- Supports a removable panel in a drone's belly and gives its latches something to hold.
- Datum: nose tip; y aft, x from the centreline; depths are measured inward from the outer skin.
- Shell and panel are both 1.3 mm thick and flush. The opening runs from y 36 to y 312, with half width 51 at y 74, 92 at y 184 and 106 at the straight rear edge.
- The skin curves both ways, and the opening's rear corners lie more than 50 mm higher than the keel.
- Front: the panel's hook passes 4.35 mm deep and reaches to 5 mm from the seam.
- Rear: two 3 mm latch bolts at x ±88. Their outer side is 5.85 mm deep. Shut, they end 4 mm ahead of the seam; drawn, 12 mm ahead.
- Air load on the panel is about 25 N.
- One per aircraft, 60 a year.

This is a thin ring that follows a double-curved skin all the way round. At 60 a year a mould for it would not pay, and flat sheet cannot take the shape, so it is printed in PA12 powder and bonded inside the shell.

The band reaches 8 mm to each side of the opening's edge: one half for the bond, the other as the panel's seat. It is 2.5 mm thick and starts 1.45 mm deep, under the wall and a 0.15 mm glue line. Its inner face is then 3.95 mm deep, and the hook slides past with 0.4 mm to spare.

The bolts run deeper than that, so a 10 mm square striker stands under each. It brings the surface to 5.45 mm, which leaves 0.4 mm of play. A shut bolt overlaps its striker by 3 mm, and a drawn one clears the rim's edge by 4 mm.

The band's edges stand roughly square to the skin, so they stay blunt where the sides steepen.

The model, in CadQuery:

```python
"""Belly rim."""

import math
import cadquery as cq

FILM = 0.15
CHINE_Z, INCIDENCE, BELLY_Z = 263, 1.5, 166
HULL_WALL = 1.3


def keel(y):
    """Depth of the level belly under the sloping chine."""
    return (CHINE_Z - BELLY_Z) / math.cos(math.radians(INCIDENCE)) - y * math.tan(math.radians(INCIDENCE))


HULL_ROWS = [(0, 0, 0, 0), (10, 26, 37, 18), (45, 57, 80, 45), (100, 88, 110, 69), (180, 112, 133, 86), (250, 121, 139, 90),
             *[(y, half, high, keel(y)) for y, half, high in [(300, 124, 139), (340, 125, 136), (400, 125, 128), (470, 123, 118), (560, 121, 106), (680, 120, 96), (780, 119, 93), (870, 117, 91), (935, 113, 88), (955, 110, 86)]],
             (1000, 100, 80, 67), (1038, 80, 66, 48), (1065, 46, 41, 22), (1075, 0, 0, 0)]
BILGE = [(1, 0), (0.8, 0.5), (0.62, 1), (0.55, 1), (0.42, 1)]  # control points of the lower side, as shares of half width and depth
BELLY_PANEL = [(0, 36), (29, 47), (51, 74), (73, 120), (92, 184), (102, 252), (106, 312)]
RIM_LAP, RIM_WALL, STRIKER = 8, 2.5, (10, 4)  # the striker between each bolt and the skin: its side and depth
RIM_APEX = (BELLY_PANEL[-1][1], 110)  # y and z on which the rim's edges converge, so that they stand blunt to the skin
LATCH_BACK = 23
BELLY_LATCH_T = 0.33


def faired(rows):
    """A smooth function through rows (place, sizes...) that never overshoots them."""
    places = [r[0] for r in rows]
    rates = [[(v - u) / (b[0] - a[0]) for u, v in zip(a[1:], b[1:])] for a, b in zip(rows, rows[1:])]
    slopes = [rates[0], *([2 * p * q / (p + q) if p * q > 0 else 0 for p, q in zip(a, b)] for a, b in zip(rates, rates[1:])), rates[-1]]

    def sizes(place):
        k = min(max(sum(p <= place for p in places) - 1, 0), len(rows) - 2)
        h = places[k + 1] - places[k]
        t = (place - places[k]) / h
        return [(1 + 2 * t) * (1 - t) ** 2 * a + t * (1 - t) ** 2 * h * p + t * t * (3 - 2 * t) * b + t * t * (t - 1) * h * q
                for a, b, p, q in zip(rows[k][1:], rows[k + 1][1:], slopes[k], slopes[k + 1])]
    return sizes


def round_ended(rows):
    """The same for a body whose rows close to nothing at both ends, where it is domed."""
    def angle(y):
        return math.acos(min(max(1 - 2 * (y - rows[0][0]) / (rows[-1][0] - rows[0][0]), -1), 1))
    sizes = faired([(angle(r[0]), *r[1:]) for r in rows])
    return lambda y: sizes(angle(y))


def bezier(rows, u):
    n = len(rows) - 1
    return [sum(math.comb(n, k) * u ** k * (1 - u) ** (n - k) * value for k, value in enumerate(column)) for column in zip(*rows)]


def spread(first, last, count):
    return [first + (last - first) * k / (count - 1) for k in range(count)]


def turning(holds, first, last):
    """The place between first and last up to which a condition holds."""
    for _ in range(40):
        middle = (first + last) / 2
        first, last = (middle, last) if holds(middle) else (first, middle)
    return first


hull_sizes = round_ended(HULL_ROWS)
BELLY_RUNS = [spread(0, 1, 8), [1, 2], spread(2, 3, 8)]


def hull_spot(y, t):
    half, _, deep = hull_sizes(y)
    if 1 < t < 2:
        return half * BILGE[-1][0] * (3 - 2 * t), y, -deep
    u = min(t, 3 - t)
    across, down = bezier(BILGE, u)
    return math.copysign(half * across, 1.5 - t), y, -deep * down


def below(u, t, inset):
    """The point inset under the surface."""
    a = [p - q for p, q in zip(hull_spot(u + 0.01, t), hull_spot(u - 0.01, t))]
    b = [p - q for p, q in zip(hull_spot(u, t + 0.001), hull_spot(u, t - 0.001))]
    normal = [a[i - 2] * b[i - 1] - a[i - 1] * b[i - 2] for i in range(3)]
    return [p - inset * n / math.copysign(math.hypot(*normal), -normal[2]) for p, n in zip(hull_spot(u, t), normal)]


def sunk(station, t, inset):
    """The same, kept in the plane of its station."""
    x, y, z = below(station, t, inset)
    u = station
    for _ in range(3):
        u += station - y
        x, y, z = below(u, t, inset)
    return cq.Vector(x, station, z)


def edges_through(runs):
    return [cq.Edge.makeSpline(run, parameters=list(range(len(run)))) if len(run) > 2 else cq.Edge.makeLine(*run) for run in runs]


def lines_through(*corners):
    return [cq.Edge.makeLine(a, b) for a, b in zip(corners, corners[1:])]


def skirted(runs, depth):
    """A half section, closed by a drafted skirt that reaches past the parting."""
    first, last = runs[0][0], runs[-1][-1]
    out = (last - first).normalized() * 0.3
    low = [cq.Vector(p.x, p.y, depth) for p in (last + out, first - out)]
    return cq.Wire.assembleEdges(edges_through(runs) + lines_through(last, *low, first))


def stations_of(rows, inset, count):
    """Stations that close up toward the domed ends."""
    first, last = rows[0][0] + 1.15 * inset, rows[-1][0] - 1.15 * inset
    return [first + (last - first) * (1 - math.cos(turn)) / 2 for turn in spread(0.03, math.pi - 0.03, count)]


def hull_form(inset):
    return cq.Solid.makeLoft([skirted([[sunk(s, t, inset) for t in run] for run in BELLY_RUNS], 1.4 + 1.5 * inset)
                              for s in stations_of(HULL_ROWS, inset, 36)])


def hull_height(at):
    """z of the fuselage under a point of its plan."""
    return hull_spot(at.y, turning(lambda t: hull_spot(at.y, t)[0] > abs(at.x), 0, 1.5))[2]


def on_hull(y, t, inset):
    """A frame on the fuselage: z outward, y aft."""
    aft = sunk(y + 8, t, inset) - sunk(y - 8, t, inset)
    out = aft.cross(sunk(y, t + 0.01, inset) - sunk(y, t - 0.01, inset)) * -1
    return cq.Plane(sunk(y, t, inset), aft.cross(out), out)


def beside_seam(half, more):
    """Points in plan that lie by more outside an opening, measured along the skin."""
    line = cq.Edge.makeSpline([cq.Vector(x, y) for x, y in [(-x, y) for x, y in half[:0:-1]] + half])

    def moved(at, outward):
        slope = (hull_height(at + outward) - hull_height(at - outward)) / 2
        return at + outward * (more / math.hypot(1, slope))
    points = [moved(line.positionAt(s), line.tangentAt(s).cross(cq.Vector(0, 0, 1))) for s in spread(0, 1, 49)]
    end = moved(line.positionAt(1) + cq.Vector(0, more), cq.Vector(1, 0))
    return [cq.Vector(-end.x, end.y), *points[2:-2], end]


def wire_round(points, corner):
    """A spline through the points, closed by a straight aft edge with rounded corners."""
    line, end = cq.Edge.makeSpline(points), points[-1]

    def centre(s):
        return line.positionAt(s) - line.tangentAt(s).cross(cq.Vector(0, 0, 1)) * corner
    s = turning(lambda s: centre(s).y + corner < end.y, 0.9, 1)
    right = cq.Vector(centre(s).x, end.y, end.z)
    left = cq.Vector(-right.x, end.y, end.z)
    return cq.Wire.assembleEdges([
        line.trim(line.paramAt(1 - s), line.paramAt(s)),
        cq.Edge.makeTangentArc(line.positionAt(s), line.tangentAt(s), right),
        cq.Edge.makeLine(right, left),
        cq.Edge.makeTangentArc(left, cq.Vector(-1, 0, 0), line.positionAt(1 - s)),
    ])


LINING = HULL_WALL + FILM  # depth of what is bonded inside the shells


def rim_cone(lap):
    """From the rim's apex through the line on the skin that lies by lap outside the opening."""
    y, z = RIM_APEX
    apex = cq.Vector(0, y + lap, z)
    rays = [cq.Vector(p.x, p.y, hull_height(p)) - apex for p in beside_seam(BELLY_PANEL, lap)]
    return cq.Solid.makeLoft([wire_round([apex + ray * (reach / abs(ray.z)) for ray in rays], reach / 40) for reach in (100, 220)], True)


band = rim_cone(RIM_LAP).cut(rim_cone(-RIM_LAP))
layer = hull_form(LINING).cut(hull_form(LINING + RIM_WALL))
result = cq.Workplane(obj=layer).intersect(cq.Workplane(obj=band))

for t in (BELLY_LATCH_T, 3 - BELLY_LATCH_T):
    striker = (
        cq.Workplane(on_hull(BELLY_PANEL[-1][1] - LATCH_BACK, t, LINING))
        .workplane(offset=-STRIKER[1])
        .center(0, LATCH_BACK - 2)
        .rect(STRIKER[0], STRIKER[0])
        .extrude(STRIKER[1] - RIM_WALL / 2)
    )
    result = result.union(striker)
```
